At each side of a busway housing's end, a joint box has to be bolted to something stronger than sheet. This part gives it two M12 threads and ties the end wall to the side.

Take the end face as x = 0, y outward from the centre line, z from mid-height. The end wall lies against x = 0, and M10 bolts come through it at y = 117, z = ±21.5. The side sheet's inner face is at y = 132.5; box bolts come through it at x = 22, z = ±74, tightened to 40 N m. A soft smoke plug presses on the inner side at y = 106.5, near mid-height.

Two fire pads, 53 mm high, 22.5 mm wide and 8 mm thick, must sit between x = 2 and 10, centred on z = ±59, against the side sheet. The lids' end lips reach y = 97, and the lids are at z = ±91. Keep short of x = 37, where the housing's inner sheet and lining begin. 4,800 a year.

The threads sit far apart and most of the space between must stay free for the pads. That means a thin wall with local bosses, and at 4,800 a year die casting makes it in one shot. The alloy is A380.

The wall is 3.5 mm thick, 36 mm long and 180 mm high, with its back on y = 106.5 for the plug. Two 22 mm bosses rise 26 mm to the side sheet, so the box bolts clamp the sheet against solid metal. Their thread is 26 mm long, over twice the diameter, which suits aluminium at about 17 kN.

Two lugs, 20 mm wide, take the M10 bolts in 22 mm of thread. Bosses start at x = 11, behind the pads. Rims 12 mm long at top and bottom stand beside the pads' ends and reach inward to y = 98, next to the lid's lip.

Faces along the draw have 1.5° of draft and the main roots a 1 mm radius, but the flat face at x = 0 is drawn without draft and would drag in the die. Before the die is made, that face must get stock that slopes at 1.5°, from 0.3 mm at the side sheet to 1 mm at y = 106.5, and back again along the rims' inner parts. It is milled flat to x = 0 after casting. Threads are drilled and tapped afterwards.

CAD program (FreeCAD, mm):

```python
"""End block, lying on its back: y runs along the housing's height, and z outward from the brief's y = 106.5."""

import math

import FreeCAD as App
import Part
from FreeCAD import Vector

CASE_W = 270
PLATE = 2.5
COVER_X, COVER_Z = 22, 74  # seats of the joint box, alike at both ends: ISO 261 M12
WALL_BOLT_Y, WALL_BOLT_Z = 117, 21.5
WINDOW_Y = 106.5
INNER_Y = CASE_W / 2 - PLATE
BLOCK_L, BLOCK_H, BLOCK_BACK, BLOCK_WALL, DRAFT = 36, 180, 8.5, 3.5, 1.5
BLOCK_D = INNER_Y - WINDOW_Y
BOSS_D, RIM_L, LUG_W, LUG_R, ROOT_R, LUG_THREAD = 22, 12, 20, 9, 1, 22
SLOPE = math.tan(math.radians(DRAFT))


def pair(u, v):
    return [(u, -v), (u, v)]


def make_drafted_box(length, width, depth, y=0):
    """A box from x = 0, centred on y, that narrows from z = 0 to depth on all sides but x = 0."""
    height = abs(depth)
    inset = height * SLOPE
    half = width / 2
    box = Part.makeWedge(0, 0, -half, inset - half, 0,
                         length, height, half, half - inset, length - inset)
    turn = App.Rotation(Vector(1, 0, 0), 90 if depth > 0 else -90)
    box.Placement = App.Placement(Vector(0, y, 0), turn)
    return box


def make_lug(y):
    """A drafted lug along X with a rounded top."""
    low, high = LUG_W / 2, LUG_W / 2 - LUG_W * SLOPE
    outline = Part.makePolygon([
        Vector(0, y - low, 0),
        Vector(0, y + low, 0),
        Vector(0, y + high, LUG_W),
        Vector(0, y - high, LUG_W),
        Vector(0, y - low, 0),
    ])
    lug = Part.Face(outline).extrude(Vector(BLOCK_L, 0, 0))
    top = [e for e in lug.Edges
           if e.BoundBox.XLength > 1 and abs(e.CenterOfMass.z - LUG_W) < 1e-4]
    return lug.makeFillet(LUG_R, top)


def edges_on_web(shape):
    """The edges along X at the top of the web."""
    return [e for e in shape.Edges
            if e.BoundBox.XLength > 1 and abs(e.CenterOfMass.z - BLOCK_WALL) < 1e-4]


def make_block_casting():
    """A web with lugs for the end wall's bolts, bosses for the joint box's, and a rim beside each corner pad."""
    block = Part.makeBox(BLOCK_L, BLOCK_H, BLOCK_WALL, Vector(0, -BLOCK_H / 2, 0))
    block = block.multiFuse([make_lug(y) for _, y in pair(0, WALL_BOLT_Z)]).removeSplitter()
    roots = [e for e in edges_on_web(block) if abs(e.CenterOfMass.y) < BLOCK_H / 2 - 1]
    block = block.makeFillet(ROOT_R, roots)
    block = block.common(make_drafted_box(BLOCK_L, BLOCK_H, BLOCK_D))

    rims = [make_drafted_box(RIM_L, BLOCK_WALL, depth, y)
            for depth in (BLOCK_D, -BLOCK_BACK)
            for _, y in pair(0, (BLOCK_H - BLOCK_WALL) / 2)]
    block = block.multiFuse(rims).removeSplitter()
    roots = [e for e in edges_on_web(block) if e.CenterOfMass.x < RIM_L]
    block = block.makeFillet(ROOT_R, roots)

    bosses = [Part.makeCone(BOSS_D / 2, BOSS_D / 2 - BLOCK_D * SLOPE, BLOCK_D, Vector(x, y, 0))
              for x, y in pair(COVER_X, COVER_Z)]
    block = block.multiFuse(bosses).removeSplitter()
    # the boss roots, and the root arcs at x = 0, from where the fillet runs on along the whole outline
    arcs = [e for e in block.Edges
            if isinstance(e.Curve, Part.Circle)
            and BLOCK_WALL / 2 <= e.CenterOfMass.z <= 2 * BLOCK_WALL]
    return block.makeFillet(ROOT_R, arcs)


holes = [Part.makeCylinder(12 / 2, BLOCK_D, Vector(x, y, 0)) for x, y in pair(COVER_X, COVER_Z)]
for z, y in pair(WALL_BOLT_Y - WINDOW_Y, WALL_BOLT_Z):
    holes.append(Part.makeCylinder(8.5 / 2, BLOCK_L, Vector(0, y, z), Vector(1, 0, 0)))
    holes.append(Part.makeCylinder(10 / 2, LUG_THREAD, Vector(0, y, z), Vector(1, 0, 0)))

result = make_block_casting().cut(holes)
Part.show(result)
```
